Below a pipette's thumb button, a sleeve hides the greased rod and steadies the button in the housing. It is in view whenever the button is up. Measure downward from the button's shoulder, where the sleeve's upper end rests.

The button has a plug 11 mm long, Ø13.28 for the first 3 mm and narrowing to Ø12.9. Two sprung barbs on it, 4 mm wide, reach Ø14.0 between 8.75 and 10.45 mm.

The guide in the housing is a bush of Ø15.3. With the button at its highest, its straight part lies from 26.3 to 29.1 mm. The button then travels 19.6 mm down. At the bottom, a fixed spigot of Ø12.5 rises inside the sleeve to 26.8 mm, its base plate is at 31.8 mm, and other parts round the sleeve stay 7.9 mm off axis.

50,000 a year, wiped with 70% ethanol and steamed at 121 °C.

Stock tube of 15 x 1 mm suits both neighbours as it comes. Its outside runs in the 15.3 mm bush with 0.15 mm all round, and its 13 mm bore passes the 12.5 mm spigot with 0.25. So the outside only needs polishing, and turning is limited to the upper end. Stainless steel 304 takes the steam and ethanol.

The length is 29 mm. With the button at its highest, 2.7 mm of sleeve are still in the straight part of the bush. At the bottom of the stroke, 2.8 mm remain above the base plate.

The upper 12 mm are bored to 13.2 mm, so the top of the plug is pressed in by 0.08 mm on the diameter and doesn't rattle. A groove of Ø14.1, from 8.6 to 10.6 mm below the end, takes the barbs, and the sleeve snaps on without a screw or glue. The wall left behind the groove is 0.45 mm. A chamfer at the mouth leads the plug in.

The model, in CadQuery:

```python
"""Button sleeve. Z = 0 is its lower end and Z points up; the button's shoulder, from which the brief measures down, is at Z = 29."""

import cadquery as cq

SLEEVE_D = 15
SLEEVE_L = 29
SLEEVE_BORE, SEAT_D, PLUG_L, CATCH_D, CATCH_Z, CATCH_W = 13, 13.2, 11, 14.1, 8.6, 2  # the sleeve's seat and groove

bore, seat, groove = SLEEVE_BORE / 2, SEAT_D / 2, SLEEVE_L - CATCH_Z

# (radius, height) points, revolved about Z
sleeve = (
    cq.Workplane("XZ")
    .polyline([
        (bore, 0),
        (SLEEVE_D / 2, 0),
        (SLEEVE_D / 2, SLEEVE_L),
        (seat + 0.3, SLEEVE_L),
        (seat, SLEEVE_L - 0.5),
        (seat, groove),
        (CATCH_D / 2, groove),
        (CATCH_D / 2, groove - CATCH_W),
        (seat, groove - CATCH_W),
        (seat, SLEEVE_L - PLUG_L - 1),
        (bore, SLEEVE_L - PLUG_L - 1),
    ])
    .close()
    .revolve(360, (0, 0, 0), (0, 1, 0))
)

result = sleeve
```
